Three identical rings per pump, 3,000 a year, space the still blade rows of a turbomolecular pump at a pitch of 9.11 mm, round rotor blades that sweep 110 mm across and need 1 mm of running room. Each still row is two loose halves of 0.61 mm strip, with a flat rim from 112.6 to 121 mm in diameter; the lowest row lies on a support whose top is a spigot 121.3 mm across and 1.8 mm high, and everything slides into a 124 mm aluminium bore. A wave spring, 113 to 123 mm across, presses on the top ring with 260 N, in high vacuum and through bake-outs at 80 °C.

The pitch less the strip, 9.11 − 0.61, makes the ring 8.5 mm high between its clamping faces. A 112 mm bore leaves the 1 mm round the blade tips.

Loose halves must not drift outward, so a skirt 1.6 mm long and 121.4 mm inside closes round them with 0.2 mm of play a side. It reaches 1.6 − 0.61 = 0.99 mm over the spigot below and centres the ring there. The top repeats that spigot, 121.3 mm across and 1.8 mm high, so one ring serves in all three places. The skirt's end stays 0.81 mm above the shoulder below, which sends the spring's force through the strip and nowhere else.

The ring is turned from 6061-T6 tube, which leaves little to cut away. It grows with the aluminium bore in a bake-out, so the 123.9 mm outside keeps its 0.05 mm a side. Small chamfers on the outside lead it in.

The model, in build123d:

```python
"""Upper spacer."""

from build123d import *

SLIP = 0.05
LEAD_IN = 0.3
UPPER_BORE_R = 62
UPPER_TIP_R = 55
TIP_GAP = 1
UPPER_WALL_R = UPPER_TIP_R + TIP_GAP
UPPER_SPACER_H = 8.5
SKIRT_T, SKIRT_H, REBATE_H = 1.3, 1.6, 1.8  # each ring's skirt closes round the stator halves and the ring below
UPPER_SPACER = (UPPER_BORE_R, UPPER_WALL_R, UPPER_SPACER_H)


def turned(profile, arc=360):
    """The solid that an (r, z) outline sweeps about the z axis."""
    with BuildPart() as part:
        with BuildSketch(Plane.XZ):
            Polygon(*profile, align=None)
        revolve(axis=Axis.Z, revolution_arc=arc)
    return part.part


def spigot_r(bore):
    return bore - SKIRT_T - SLIP


def skirt(bore, wall):
    """The inside of a ring's skirt, and the face at z = 0 that presses on the stator's rim."""
    return [(bore - SKIRT_T, -SKIRT_H), (bore - SKIRT_T, 0), (wall, 0)]


def spacer_outside(bore, height, next_bore):
    r, spigot, shoulder = bore - SLIP, spigot_r(next_bore), height - REBATE_H
    return [(r - LEAD_IN, -SKIRT_H), (r, LEAD_IN - SKIRT_H), (r, shoulder - LEAD_IN), (r - LEAD_IN, shoulder),
            (spigot, shoulder), (spigot, height - LEAD_IN), (spigot - LEAD_IN, height)]


def spacer(bore, wall, height):
    return turned(spacer_outside(bore, height, bore) + [(wall, height)] + skirt(bore, wall)[::-1])


result = spacer(*UPPER_SPACER)
```
